A robot controller is serviced through an opening in the side of its cabinet, 280 mm wide and 420 mm high. We want a removable cover for it, 120 a year. The surrounding panel is 1.5 mm steel and has six M5 nuts pressed into it, at ±149 mm sideways and at 0 and ±201 mm in height from the opening's centre. The panel sits behind a frame of 2 mm sheet, whose window ends 232 mm below that centre; the cover should not stand out beyond the frame's face. It closes live equipment, so it needs an earth connection on the inside, and it must keep out cardboard dust.

The cover is a flat plate of 1.5 mm DC01, which leaves 0.5 mm below the face of the 2 mm frame for a seal. A folded rim would be stiffer, but it would have to go through the opening or stand proud, so the screws alone must hold the plate flat.

It laps the opening by 18 mm on every side, so it measures 316 x 456 mm. That puts the side screws in the middle of the lap, with 9 mm from hole centre to edge, and leaves 4 mm to the frame below.

The eight holes are 6 mm for M5 screws, which takes up the scatter of the pressed nuts. A 5 mm hole at 100 mm sideways and 170 mm up takes a clinched earth stud; there it stands inside the opening and clears the panel. The plate is laser-cut, its edges are broken because it is handled often, and it is powder coated. The stud is pressed in before coating, and its thread and a 12 mm circle round its foot are masked, so that the earth connection meets bare steel.

Bare metal on metal would let dust through, so a strip of soft polyurethane foam, 1 mm thick and 5 mm wide, is stuck round the cover's inside after coating, between the opening's edge and the screws. Squeezed to 0.5 mm, the foam may push back with no more than 10 kPa, which is 0.05 N per mm of strip.

With the panel's six nuts alone, the top and bottom edges would run 298 mm between screws. Taking a 40 mm band of the plate to carry the load (11.25 mm⁴), that push, if it lasted, would bow it there by 5 x 0.05 x 298⁴ / (384 x 210,000 x 11.25) = 2.2 mm. The foam is only 1 mm thick and pushes less as it rises, but it could still hold the plate out past the frame's face. So each of these edges has a screw in its middle, at 0 mm sideways and ±219 mm in height, and the panel's designer is asked for two more M5 nuts to match. The longest span is then the 201 mm between the side screws. Over its three screws the band bows by 0.05 x 201⁴ / (185 x 210,000 x 11.25) = 0.2 mm. The screws therefore squeeze the strip to less than 0.5 mm, which keeps the cover within the frame's face.

The model, in build123d:

```python
"""Hatch."""

from functools import cache
from build123d import *

PANEL_T = 1.5
HATCH_WAY = (280, 420)
HATCH_LAP = 18
EARTH_STUD = 5


def flat_plate(size, thickness, corner, *drilled, centre=(0, 0)):
    """A rectangle with round corners on z = 0; each of drilled is a diameter and its places."""
    with BuildPart() as plate:
        with BuildSketch():
            with Locations(centre):
                RectangleRounded(*size, corner)
            for d, places in drilled:
                with Locations(*places):
                    Circle(d / 2, mode=Mode.SUBTRACT)
        extrude(amount=thickness)
    return plate.part


HATCH_EARTH = (100, 170)
HATCH_SCREWS = [(x * (HATCH_WAY[0] + HATCH_LAP) / 2, y * (HATCH_WAY[1] - HATCH_LAP) / 2) for x in (-1, 1) for y in (-1, 0, 1)]
HATCH_SCREWS += [(0, y * (HATCH_WAY[1] + HATCH_LAP) / 2) for y in (-1, 1)]  # these hold the top and bottom edges down on the foam strip


@cache
def make_hatch():
    """Behind it the controller's plugs and fuses are reached, and the controller slides out. A foam strip is stuck round its inside, between the opening's edge and the screws."""
    return flat_plate([side + 2 * HATCH_LAP for side in HATCH_WAY], PANEL_T, 6, (6, HATCH_SCREWS), (EARTH_STUD, [HATCH_EARTH]))


result = make_hatch()
```
